Two of a beginner's quadcopter's four rotors turn anticlockwise seen from above, and each must lift 37 g in hover for no more than 5 mN m, and about 55 g at 5,600 rpm. The steel shaft ends in a hexagon 4 mm across flats and 5.5 mm high, tapped M1.6 to 3.6 mm deep for a 4 mm long screw; from the hexagon's underside, a motor cap 13.2 mm off the axis rises to 3.5 mm, and the neighbouring rotor's axis is 138 mm away. Crashes into furniture are routine, and 120,000 are needed a year.

Low power for the lift calls for a large, slow disc, though the torque for the same lift grows with the diameter. With 138 mm between axes, 132 mm across leaves 6 mm between two equal rotors. By estimate it lifts 37 g at 4,600 rpm with 4.6 mN m, to be tested.

The two blades are widest near the root, at 12.5 mm radius, and narrow toward the tip, at 20 to 24 degrees of pitch over most of their length. They are 1.3 mm thick at the widest point and about 0.9 mm near the tip. Polypropylene is light and bends in a crash where a stiffer plastic would snap.

The hub is 16.7 mm long, which lifts the blades more than 7 mm clear of the motor cap. Its socket fits over 3.7 mm of the hexagon, so the flats take the torque and the screw only holds the propeller down. The screw's head bears on a 1.2 mm web at the bottom of a 3.6 mm well, which leaves 2.8 mm of thread in the shaft.

The model, in CadQuery:

```python
"""Propeller A. It turns about z; the underside of the shaft's hexagon lies at z = 20."""

import math
import cadquery as cq

BORE_DRAFT = 0.6
HEX_AF = 4
HEX_TOP = 25.5
PROP_SCREW = 1.6
HUB_D, HUB_BOTTOM, HUB_TOP, HUB_WEB, HUB_WELL, HUB_WAIST = 6.5, 21.8, 38.5, 1.2, 3.6, (34.6, 37.4)
BLADE = [(1.9, 1.9, 37.2, -1.9, 34.8, 0.1, 2.2), (5, 4.4, 37.9, -5, 33.4, 0.4, 1.9), (8.5, 6.9, 39, -9, 32, 0.8, 1.6),
         (12.5, 7.6, 39.4, -11.9, 31.3, 1.1, 1.4), (19, 7.5, 39.5, -11.3, 31.5, 1.2, 1.3), (29, 7.1, 39.4, -9.8, 32, 1.1, 1.2),
         (41, 6.5, 39.1, -8.1, 32.7, 0.9, 1.1), (52, 5.9, 38.5, -6.6, 33.4, 0.8, 1), (60, 5.6, 37.9, -5.5, 33.9, 0.6, 1),
         (64.3, 5.2, 37.4, -4.7, 34.4, 0.4, 0.9), (66, 3.8, 36.9, -2.6, 35, 0.2, 0.9)]
BLADE_EDGE = 0.8


def lean(height, angle):
    return abs(height) * math.tan(math.radians(angle))


def smooth(rows, steps):
    """Rows at finer steps, on a fair curve through the given ones."""
    def ends(p):
        straight = lambda a, b: [2 * u - v for u, v in zip(a, b)]
        return [straight(p[0], p[1]), *p, straight(p[-1], p[-2])]

    poles = rows
    for _ in range(50):
        wide = ends(poles)
        poles = [[b + r - (a + 4 * b + c) / 6 for r, a, b, c in zip(row, *wide[k:k + 3])] for k, row in enumerate(rows)]
    wide, fine = ends(poles), []
    for i in range((len(rows) - 1) * steps + 1):
        k = min(i // steps, len(rows) - 2)
        t = i / steps - k
        weights = ((1 - t) ** 3, 3 * t ** 3 - 6 * t * t + 4, -3 * t ** 3 + 3 * t * t + 3 * t + 1, t ** 3)
        fine.append([sum(w * v for w, v in zip(weights, column)) / 6 for column in zip(*wide[k:k + 4])])
    return fine


def blade_section(row):
    r, lead_y, lead_z, trail_y, trail_z, camber, thickness = row
    lift = BLADE_EDGE / 2
    middle_y, middle_z = (lead_y + trail_y) / 2, (lead_z + trail_z) / 2 + 2 * camber
    rise = thickness - lift
    return (
        cq.Workplane("YZ", origin=(r, 0, 0))
        .moveTo(trail_y, trail_z + lift)
        .bezier([(middle_y, middle_z + rise), (lead_y, lead_z + lift)], includeCurrent=True)
        .lineTo(lead_y, lead_z - lift)
        .bezier([(middle_y, middle_z - rise), (trail_y, trail_z - lift)], includeCurrent=True)
        .close()
        .val()
    )


def blade():
    return cq.Workplane(obj=cq.Solid.makeLoft([blade_section(row) for row in smooth(BLADE, 3)]))


def make_propeller_a():
    """Lifts when it turns anticlockwise, seen from above."""
    hub = (
        cq.Workplane("XZ")
        .polyline([(0, HUB_BOTTOM), (HUB_D / 2 - lean(HUB_WAIST[0] - HUB_BOTTOM, BORE_DRAFT), HUB_BOTTOM),
                   *((HUB_D / 2, z) for z in HUB_WAIST),
                   (HUB_D / 2 - 0.15, HUB_TOP - 0.4), (HUB_D / 2 - 0.5, HUB_TOP), (0, HUB_TOP)])
        .close()
        .revolve(360, (0, 0, 0), (0, 1, 0))
    )
    one_blade = blade()
    hexagon = (
        cq.Workplane("XY", origin=(0, 0, HUB_BOTTOM))
        .polygon(6, (HEX_AF + 0.14) / math.cos(math.radians(30)))
        .extrude(HEX_TOP - HUB_BOTTOM, taper=BORE_DRAFT)
    )
    well_bottom = HEX_TOP + HUB_WEB
    well = (
        cq.Workplane("XY", origin=(0, 0, well_bottom))
        .circle(HUB_WELL / 2)
        .extrude(HUB_TOP + 1 - well_bottom, taper=-BORE_DRAFT)
    )
    screw = (
        cq.Workplane("XY", origin=(0, 0, HEX_TOP))
        .circle((PROP_SCREW + 0.2) / 2)
        .extrude(HUB_TOP - HEX_TOP)
    )
    return (
        hub.union(one_blade)
        .union(one_blade.rotate((0, 0, 0), (0, 0, 1), 180))
        .cut(hexagon)
        .cut(well)
        .cut(screw)
    )


result = make_propeller_a()
```
